A seam sensor rides on the neck of a welding torch, and this is the upper half of the clamp that holds it. The neck wears an insulating bush, 24 mm across, with collars 26.2 mm apart; your piece sits between them. The lower half pulls up with two M5 screws, 34 mm apart across the neck, whose tips reach 11.5 mm above the neck's axis. The halves must not meet.

Two side plates, 44 mm apart inside, carry the sensor. Each has two M4 holes 14 mm apart along the neck, 22 mm above its axis.

Sensor and slide weigh 1.1 kg, centred 65 mm ahead and 90 mm above the axis. With the arm's accelerations that is up to 3 N m round the neck. There is spatter and heat. We build 400 a year.

The side plates set the width at 44 mm and the bush's collars the length at 26 mm, which leaves 0.1 mm at each end. The block is sawn from 6061 flat bar, light at the far end of the arm, and milled to size, as a saw cut is too rough for that gap. Then it is bored, drilled and tapped.

Its half bore of 24 mm stops 0.5 mm short of the neck's axis. The lower half can do the same, and the screws then press on the bush and not on the other half. To hold 3 N m by friction they need about 3 / (2 × 0.15 × 0.012) = 830 N, which is little for two M5.

The M5 threads are 13 mm deep, with 2.5 mm of metal between them and the bore. The top is 30.5 mm above the axis, so the M4 threads for the plates, 8 mm deep, have metal all round and lie above the ends of the M5 holes.

The part in FreeCAD (millimetres):

```python
"""Neck clamp."""

import math
import FreeCAD as App
import Part
from FreeCAD import Vector

PITCH = {4: 0.7, 5: 0.8}

NECK_CLAMP_L = 26
SENSOR_W = 44
CLAMP_GAP = 1
NECK_CLAMP_H = 30.5
NECK_SCREWS = [(0, -17), (0, 17)]
NECK_SIDE_HOLES = [(-7, 22), (7, 22)]
LINER_D = 24


def hole_shape(at, way, d, depth):
    """One hole of a pattern, from its face down; a blind thread ends in its tap drill."""
    r = d / 2 - PITCH[d] / 2
    end = depth + 3 * PITCH[d]
    thread = Part.makeCylinder(d / 2, depth, at, way)
    drill = Part.makeCylinder(r, end, at, way)
    tip = Part.makeCone(r, 0, r * math.tan(math.radians(20)), at + way * end, way)
    return thread.multiFuse([drill, tip]).removeSplitter()


z0 = CLAMP_GAP / 2
z1 = NECK_CLAMP_H

cuts = [hole_shape(Vector(x, y, z0), Vector(0, 0, 1), 5, 13) for x, y in NECK_SCREWS]
for x, z in NECK_SIDE_HOLES:
    cuts.append(hole_shape(Vector(x, -SENSOR_W / 2, z), Vector(0, 1, 0), 4, 8))
    cuts.append(hole_shape(Vector(x, SENSOR_W / 2, z), Vector(0, -1, 0), 4, 8))

part = Part.makeBox(NECK_CLAMP_L, SENSOR_W, z1 - z0, Vector(-NECK_CLAMP_L / 2, -SENSOR_W / 2, z0))
part = part.cut(Part.makeCylinder(LINER_D / 2, 2 * NECK_CLAMP_L, Vector(-NECK_CLAMP_L, 0, 0), Vector(1, 0, 0)))
for cut in cuts:
    part = part.cut(cut)

result = part.removeSplitter()
Part.show(result)
```
